Behind the heel of an exoskeleton a rope lifts a cross rod through a load cell. This part joins cell and rod, and must swing so that the cell always lies in line with the rope. Datum: the rod's axis; y points along the rope.

- It turns on a 13 mm journal, in a bought polymer bush 13 x 15 x 15.
- Collars, 16 mm across, stand on both sides of the journal, 15.4 mm apart.
- Load cell: an M6 stud 7 mm long, below a body 17 mm across with a 1 mm chamfer. It must seat squarely.
- Pull: up to 1,053 N at every stride.
- Swing: 20 degrees one way, 30 the other.
- Low mass, since it moves with the foot; 24 a year.

The link is a short eye with a flat top. It is milled from 7075-T6, reamed for the bush and clear anodised.

It is 15 mm wide, like the bush, and so has 0.2 mm of play to each collar. The pull presses the bush with 1,053 N / (13 x 15 mm) = 5.4 MPa, easy for a slow-swinging polymer bearing.

The outside is a 10.5 mm radius round the rod, which leaves 3 mm of wall beside the 15 mm bore. The two walls carry 1,053 N / (2 x 3 x 15 mm²) = 12 MPa of direct tension, a low figure that allows for the ring's bending at every stride.

The top lies 17 mm from the axis. Its flat is 17 x 15 mm and takes the cell's 15 mm seating face whole, so the stud sees no bending. The M6 thread runs through to the bore and is 9.5 mm long. A 7 mm stud ends 2.5 mm above the bush and can't push on it.

The model, in CadQuery:

```python
"""Rope link."""

import cadquery as cq

BORE_LEAD = 0.3  # chamfer at the mouths of a fitted bore
LINK_W = 15
LINK_R = 10.5
LINK_TOP = 17
LINK_BORE = 15
CELL_THREAD = 6


def make_rope_link():
    """Swings on the heel rod in a polymer bush, so the load cell stays in line with the rope."""
    link = (
        cq.Workplane("XY")
        .moveTo(-LINK_R, 0)
        .threePointArc((0, -LINK_R), (LINK_R, 0))
        .lineTo(LINK_R, LINK_TOP)
        .lineTo(-LINK_R, LINK_TOP)
        .close()
        .extrude(LINK_W / 2, both=True)
        .edges("|Z and >Y")
        .fillet(2)
    )
    link = link.cut(cq.Workplane("XY").circle(LINK_BORE / 2).extrude(LINK_W / 2, both=True))
    link = link.edges("%CIRCLE").filter(lambda edge: edge.IsClosed()).chamfer(BORE_LEAD)
    return link.cut(cq.Workplane("XZ").circle(CELL_THREAD / 2).extrude(-LINK_TOP))


result = make_rope_link()
```
